A hospital robot carries its drive battery at the belly. This part holds the pack and is let down to the floor with it for a change.

Datum: robot centreline (x), pack centre (y, plus to the rear), underside of the frame's side walls (z).

- Pack: 220 wide (x), 179 long (y), 122 mm high, 8 kg; jolts to 5 g.
- Sponge pads, 3.5 mm thick when fitted, go before and behind it.
- A strap over the pack takes M6 screws at x ±131, y 0.
- Four M6 hanger rods at x ±160, y −68 and +40.
- Side walls at x ±147 to ±150. Outside them, two 20 mm wide rails bear down at z 0, from y −88 to +54.
- Rear casters sweep circles of 101 mm radius about x ±200, y +160.
- Drive motors lie ahead of y −106.
- The floor is 53 mm below z 0; keep 40 mm clear.
- 300 a year.

The pack must sit between the walls, yet hang from rods outside them. I make one tray from 3 mm mild steel, laser-cut, bent and powder-coated. Its floor runs on under the walls as two wings, 340 mm across in all, that meet the rails.

The front and rear edges turn up 45 mm. They stand 186 mm apart inside, which leaves 3.5 mm for a pad at each end of the pack. The upturned part is only 230 mm wide, so its rear corners pass the swinging casters by about 5 mm. The wings stop further forward for the same reason.

At 5 g the pack weighs 392 N. Half of it, 45 mm out at the rods, bends a 142 mm wide wing with 8.8 Nm, or about 41 MPa. That is far below yield, so the wings need no ribs.

Six 8.7 mm holes take M6 press nuts, four for the rods and two for the strap. No loose nut has to be held under the robot.

CAD program (CadQuery, mm):

```python
"""Battery well. A channel that rises between the side walls, clear of the rear casters; its floor runs on under the walls to the rails.

Here the pack's centre is at y 178, and z 0 is the tray's underside, 3 below the side walls."""

import cadquery as cq

SHEET = 3
FRAME_X = 150
TRAY_Y, WELL_H, WELL_RAIL, WELL_RAIL_Y, WELL_HOLES = (82, 274), 45, (20, 10), (90, 232), [(0, 110), (0, 218)]
WELL_X = 115
WELL_RAIL_X = FRAME_X + WELL_RAIL[0] / 2
DRIVE_PACK = (220, 179, 122)
DRIVE_PACK_Y = sum(TRAY_Y) / 2
CLINCH_HOLE = {3: 4.2, 4: 5.4, 5: 6.4, 6: 8.7}

SIDES = (1, -1)
HANGERS = [(s * WELL_RAIL_X + x, y) for s in SIDES for x, y in WELL_HOLES]
DRIVE_STRAP_SCREWS = [(s * (DRIVE_PACK[0] / 2 + 21), DRIVE_PACK_Y) for s in SIDES]

(front, back), wing = TRAY_Y, FRAME_X + WELL_RAIL[0]

# The bent channel: inner radius SHEET, outer radius 2 * SHEET
inside = (
    cq.Workplane("XY", origin=(0, front + SHEET, SHEET))
    .box(2 * WELL_X, back - front - 2 * SHEET, WELL_H - SHEET, centered=(True, False, False))
    .edges("|X and <Z")
    .fillet(SHEET)
)
channel = (
    cq.Workplane("XY", origin=(0, front, 0))
    .box(2 * WELL_X, back - front, WELL_H, centered=(True, False, False))
    .edges("|X and <Z")
    .fillet(2 * SHEET)
    .cut(inside)
)

# The floor that runs on to the rails
floor = (
    cq.Workplane("XY", origin=(0, WELL_RAIL_Y[0], 0))
    .box(2 * wing, WELL_RAIL_Y[1] - WELL_RAIL_Y[0], SHEET, centered=(True, False, False))
    .edges("|Z")
    .fillet(5)
)

holes = (
    cq.Workplane("XY")
    .pushPoints(DRIVE_STRAP_SCREWS + HANGERS)
    .circle(CLINCH_HOLE[6] / 2)
    .extrude(SHEET)
)

result = channel.union(floor).cut(holes)
```
